Between a robot's round, rolling wrist and the rubber sleeve of its arm we need a fixed transition piece. It also has to clamp the sleeve's front flange.

The datum is the face of the arm's mount plate; distances run from there toward the wrist. The flange lies on that face, is 2.3 thick and should be squeezed to 2.0. The sleeve behind it is 78 × 88 with corner radius 20. The plate is 8 thick and has 3.4 holes at ±24 across and ±31 up; the flange has 6.6 holes in line with them.

The wrist's neck ends 26.9 away with a radius of 43, and rolls ±170°. Inside sits the roll drive: a body of 54 diameter as far as 12, then a flange of 74 diameter to 22, with screw heads that reach back to 9 on a 64 circle.

Expect knocks and wiping. One per robot, 100 robots a year.

The shape is a blend: a circle of 43 radius at the neck becomes an oblong of 80 × 89 at the sleeve, which it overlaps by 0.5 to 1 mm on the flats and by 0.2 mm at the corners, so that the sleeve's edge is hidden. It stops 0.8 mm short of the neck, so the wrist rolls free.

The wall is 2.2, and thins to about 1.7 at the corners near both ends. The end wall that presses on the flange has a 57 mm bore, 1.5 clear of the drive's body.

Four bosses, 6.4 across, stand 2 mm proud of that wall and rest on the mount plate. They fix the squeeze at 0.3 however hard the screws are pulled. Behind them, posts grow out of the side wall and give 2.9 tapping screws 11 mm of pilot hole. The posts end 11 mm from the datum, 1 short of the drive's flange and just outside the circle of its screw heads.

Printed PA12 takes the changing section and inward posts without a tool, which pays at 100 a year. It is painted.

The model, in build123d:

```python
"""Collar. x runs from the wrist toward the arm, y across and z up; the mount plate's face, the datum, is at x = 126.5, and distances from it run toward -x."""

import math
from build123d import *

CUFF = 2  # thickness of the sleeve's flange once it is squeezed
BELLOWS_W, BELLOWS_H, BELLOWS_R = 78, 88, 20  # the arm's sleeve, over its ribs
THIN = 2.2  # small covers
CUFF_X, J4_SEAM_X = 124.5, 100
NECK_LINE = [(20, 48), (50, 44), (78, 40.5), (J4_SEAM_X - 0.4, 43)]  # x, radius
J4_FACE_X = CUFF_X + CUFF
HEAD_SCREWS, CUFF_SCREWS = ([(i * y, j * z) for i in (-1, 1) for j in (-1, 1)] for y, z in ((29, 16), (24, 31)))
CUT = Mode.SUBTRACT
X, Y, Z = Vector(1, 0, 0), Vector(0, 1, 0), Vector(0, 0, 1)


def polar(r, angle, centre=(0, 0)):
    return centre[0] + r * math.cos(math.radians(angle)), centre[1] + r * math.sin(math.radians(angle))


def closed(runs):
    """A face from arcs (start, middle, end) and corners (point,), with straight lines between them."""
    edges = []
    for run, following in zip(runs, runs[1:] + runs[:1]):
        if len(run) == 3:
            edges.append(Edge.make_three_point_arc(*run))
        if (following[0] - run[-1]).length > 1e-6:
            edges.append(Edge.make_line(run[-1], following[0]))
    return Face(Wire(edges))


def outline(*corners):
    """A sketch through corners (x, y) or (x, y, radius)."""
    points, runs = [Vector(*c[:2]) for c in corners], []
    for k, (corner, p) in enumerate(zip(corners, points)):
        if len(corner) == 2 or not corner[2]:
            runs.append((p,))
            continue
        a, b = (points[k - 1] - p).normalized(), (points[(k + 1) % len(points)] - p).normalized()
        half, r = math.acos(a.dot(b)) / 2, corner[2]
        runs.append((p + a * (r / math.tan(half)), p + (a + b).normalized() * (r / math.sin(half) - r), p + b * (r / math.tan(half))))
    return closed(runs)


def tangent(a, b):
    """Direction in degrees of a string that runs from circle a to circle b, each (x, y, r), with the circles on its left."""
    return math.degrees(math.atan2(b[1] - a[1], b[0] - a[0]) - math.asin((b[2] - a[2]) / math.dist(a[:2], b[:2])))


def wrapped(*circles):
    """A sketch as a string lies round circles (x, y, r), taken anticlockwise; a negative radius is a hollow."""
    runs = []
    for k, c in enumerate(circles):
        a, b = tangent(circles[k - 1], c), tangent(c, circles[(k + 1) % len(circles)])
        sweep = (b - a) % 360 if c[2] > 0 else -((a - b) % 360)
        runs.append(tuple(Vector(*polar(c[2], a - 90 + f * sweep, c)) for f in ((0, 0.5, 1) if c[2] else (0,))))
    return closed(runs)


def oblong(w, h, r=0, at=(0, 0)):
    return outline(*[(at[0] + i * w / 2, at[1] + j * h / 2, r) for i, j in ((1, -1), (1, 1), (-1, 1), (-1, -1))])


def upright(sketch, z0, z1):
    """A plan (x, y) drawn out along z."""
    return Solid.extrude(Pos(0, 0, z0) * sketch, Z * (z1 - z0))


def rod(d, at, way, length):
    return Solid.make_cylinder(d / 2, length, Plane(at, z_dir=way))


def facing(at, way, x_dir=None):
    """The place of a piece whose own z points that way."""
    return Plane(at, x_dir=x_dir or (X if abs(Vector(way).X) < 0.5 else Y), z_dir=way).location


def collar_body(less=0):
    """From the round seam at the wrist's neck to the sleeve's flange; with less, the room inside the wall."""
    seam = 2 * (NECK_LINE[-1][1] - less)
    rings = [(J4_SEAM_X + 0.4 - less / 2, seam, seam, seam / 2 - 0.5), (J4_SEAM_X + 11, seam - 1, seam + 3, 35 - less), (CUFF_X - less, BELLOWS_W + 2 - 2 * less, BELLOWS_H + 1 - 2 * less, BELLOWS_R + 2 - less)]
    return Solid.make_loft([Pos(x, 0, 0) * (Plane.YZ * oblong(w, h, r).outer_wire()) for x, w, h, r in rings])


PILOT = 2.3  # for a tapping screw of 2.9
CUFF_BORE = 57
CUFF_BOSS = 6.4

with BuildPart() as collar:
    add(collar_body())
    add(collar_body(THIN).cut(*(upright(wrapped((0, 0, 3.6), (5, 0, 4.5)), 0, 9).moved(facing((CUFF_X - 9, y, z), X, Vector(0, y, z).normalized())) for y, z in CUFF_SCREWS)), mode=CUT)
    add([rod(CUFF_BOSS, (CUFF_X, y, z), X, CUFF) for y, z in CUFF_SCREWS])  # they stand on the mount, and limit the squeeze of the sleeve's flange
    add([rod(CUFF_BORE, (CUFF_X, 0, 0), -X, 9), *(rod(PILOT, (J4_FACE_X, y, z), -X, 9 + CUFF) for y, z in CUFF_SCREWS)], mode=CUT)

result = collar.part
```
